Four battery leads rise through the floor of a drone's electronics bay. Someone tugs at them at every battery change, and the soldered joints above must not feel it. Design the loose half of the clamp that grips them; the fixed half is already there.

Datum: floor surface, centre of the lead slot. The leads are 8.5 mm over soft jackets, upright, at x = ±6 and ±18 on the plane y = 0. The fixed half meets yours on that plane, with grooves that take 0.4 mm off each jacket's radius. It has 2.4 mm pilot holes, 8 mm deep, at x = ±27, 9 mm up, and its feet leave 63 mm between them. A grommet flange stands 1 mm above the floor. Allow a pull of 100 N on the four leads together. Dry bay, 300 a year.

At 300 a year a small grooved block doesn't earn a mould, so it is sintered from PA12 powder, which is tough enough to be screwed down hard.

The bar is 62 mm long, which leaves 0.5 mm to the fixed half's feet at each end. It starts 3 mm above the floor, clear of the grommet, and is 12 mm high to spread the grip along the jackets. Four half-round grooves of 7.7 mm diameter squeeze the 8.5 mm leads by 0.8 mm when the halves meet. Their mouths open to 9.5 mm over the last millimetre, so no edge cuts a jacket that is pulled sideways.

At 8 mm thick, 4.15 mm remains behind each groove. Two 3.2 mm holes at x = ±27 pass 2.9 mm tapping screws, 16 mm long, which use the full depth of the pilots. The grip at 100 N is to be tested.

CAD program (build123d, mm):

```python
"""Lead bar."""

import math
from build123d import *

LEAD_D = 8.5
LEAD_X = (6, 18)
LEAD_CLAMP = (62, 8, 12)
LEAD_CLAMP_SOLE = 3
LEAD_CLAMP_SCREW_X = 27
LEAD_SQUEEZE = 0.8
SIGNS = (-1, 1)


def section(points, plane=Plane.XY, radius=0.0):
    """A polygon on a plane, its corners rounded."""
    with BuildSketch(plane) as outline:
        with BuildLine():
            Polyline(*points, close=True)
        make_face()
        if radius:
            corners = [v for v in outline.vertices() if not straight_at(points, (v.X, v.Y))]
            fillet(corners, radius)
    return outline.sketch


def straight_at(points, point):
    k = min(range(len(points)), key=lambda i: math.dist(points[i], point))
    a, b, c = points[k - 1], points[k], points[(k + 1) % len(points)]
    return abs(math.dist(a, b) + math.dist(b, c) - math.dist(a, c)) < 1e-6


def turned(profile):
    """The body that a profile of (radius, z) sweeps about Z."""
    with BuildPart() as body:
        revolve(section(profile, Plane.XZ), Axis.Z)
    return body.part


def rod(start, direction, d, length):
    return Solid.make_cylinder(d / 2, length, Plane(origin=start, z_dir=direction))


def block(x, y, z):
    """A box between pairs of coordinates."""
    return Solid.make_box(abs(x[1] - x[0]), abs(y[1] - y[0]), abs(z[1] - z[0]), Plane((min(x), min(y), min(z))))


side = 1

long, thick, high = LEAD_CLAMP
with BuildPart() as half:
    add(block((-long / 2, long / 2), (0, side * thick), (LEAD_CLAMP_SOLE, LEAD_CLAMP_SOLE + high)))
    with Locations(*[(s * x, 0, LEAD_CLAMP_SOLE) for x in LEAD_X for s in SIGNS]):
        add(turned([(0, 0), (LEAD_D / 2 + 0.5, 0), *[((LEAD_D - LEAD_SQUEEZE) / 2, z) for z in (1, high - 1)], (LEAD_D / 2 + 0.5, high), (0, high)]), mode=Mode.SUBTRACT)
    for s in SIGNS:
        add(rod((s * LEAD_CLAMP_SCREW_X, 0, LEAD_CLAMP_SOLE + high / 2), (0, side, 0), 3.2 if side > 0 else 2.4, thick), mode=Mode.SUBTRACT)

result = half.part
```
